A laser scanner sits in a slot in the front of an indoor robot and needs a housing that holds it and hides the works behind. Yearly need: 200.

Datum: the bulkhead's front face, on the robot's centreline, at the slot's mid-height.
- Slot: 46 mm high; the opening in the body's wall is 69 mm wide. At beam height the wall's face is 13 mm ahead; it runs straight to 200 mm on each side, then turns back.
- Bulkhead: M3 screws come through from behind, 26 mm to each side and 6 mm down.
- Scanner: 39 x 39 x 35 mm, 46 g, axis 25.5 mm ahead, base 19 mm down. Two M3 threads in its base, 13 mm to each side of the axis.
- Beam: level, 8 mm above the datum; it must see at least 180° round the front.
- The scanner's lead leaves to the rear, 10 mm down.
- A trim frame of 66 x 43 mm is bonded on in front, its back 46.5 mm ahead of the datum. At beam height it is open for 30 mm in the middle, and a flat acrylic pane on each side of that passes the infrared beam.

A rectangular sleeve does the job: open at the back for the lead, open at the front for the trim. It is 67 x 44 mm outside, which leaves 1 mm all round in the slot and the body's opening, and 46.5 mm deep. At 200 a year powder-printed PA12 avoids a mould, and bosses and slits come in the same piece.

The walls are 3 mm, enough to sink the scanner's two countersunk screws into the floor.

A slit 7 mm high runs back through both side walls at beam height. It ends 9 mm behind the scanner's axis, and the outer wall face is 33.5 mm to the side, so the housing leaves the view free to 15° behind square on each side. The body's wall beside the opening cuts that to about 3.5°: 187° in all.

Two blocks at the rear of the side walls hold M3 heat-set inserts for the bulkhead screws. They stand 1 mm clear of the scanner and below the slit.

The model, in CadQuery:

```python
"""Scanner housing. The front is toward -y and z points up; the brief's datum lies at (0, -279.5, 156)."""

import cadquery as cq

SIDES = (1, -1)
CLEAR = {3: 3.4, 4: 4.5, 5: 5.5, 6: 6.6, 8: 9}  # ISO 273 medium
SINK = 2.24  # ISO 10642 head, in screw diameters
INSERT_D, INSERT_L = 4, 4  # M3 heat-set insert


def pair(*spots):
    """The spots on the right, then their mirror images on the left."""
    return [(side * x, *rest) for side in SIDES for x, *rest in spots]


LEDGE_Z = 133
SLOT_Z = 179
MAST_D = 50
MAST_Y = -328
MAST_T = 1.5
MAST_BACK = MAST_Y + MAST_D
SPINE_BACK = MAST_BACK - MAST_T
SCANNER_W = 67
SCANNER_H = 44
SCANNER_Y = -326
SCANNER_WALL = 3
SCANNER_Z = (LEDGE_Z + SLOT_Z) / 2
SCAN_Z, SCAN_SLIT, SCAN_BACK = 164, 7, -296  # the beam leaves by the frame's opening, two flat, polished panes beside it, and a slit in the housing's sides
SCANNER_SCREWS = pair((26, SCANNER_Z - 6))
LIDAR_Y = -305
LIDAR_Z = SCANNER_Z - SCANNER_H / 2 + SCANNER_WALL
LIDAR_SCREWS = pair((13, 0))  # from LIDAR_Y


def across(y):
    """An upright workplane at y whose spots are (x, z), with its normal to the front."""
    return cq.Workplane("XZ", origin=(0, y, 0))


deep = SPINE_BACK - SCANNER_Y
opening = (
    across(SPINE_BACK)
    .center(0, SCANNER_Z)
    .rect(SCANNER_W - 2 * SCANNER_WALL, SCANNER_H - 2 * SCANNER_WALL)
    .extrude(deep)
)
bosses = across(SPINE_BACK).pushPoints(SCANNER_SCREWS).rect(11, 10).extrude(12)
insert_holes = across(SPINE_BACK).pushPoints(SCANNER_SCREWS).circle(INSERT_D / 2).extrude(INSERT_L + 2)
slit = (
    cq.Workplane("YZ")
    .center(SCANNER_Y, SCAN_Z)
    .slot2D(2 * (SCAN_BACK - SCANNER_Y), SCAN_SLIT)
    .extrude(SCANNER_W, both=True)
)
underside = cq.Plane(origin=(0, LIDAR_Y, LIDAR_Z - SCANNER_WALL), xDir=(1, 0, 0), normal=(0, 0, -1))

housing = (
    across(SPINE_BACK)
    .center(0, SCANNER_Z)
    .rect(SCANNER_W, SCANNER_H)
    .extrude(deep)
    .edges("|Y")
    .fillet(2)
    .cut(opening)
    .union(bosses)
    .cut(insert_holes)
    .cut(slit)
    .copyWorkplane(cq.Workplane(underside))
    .pushPoints(LIDAR_SCREWS)
    .cskHole(CLEAR[3], SINK * 3, 90, depth=SCANNER_WALL)
)

result = housing
```
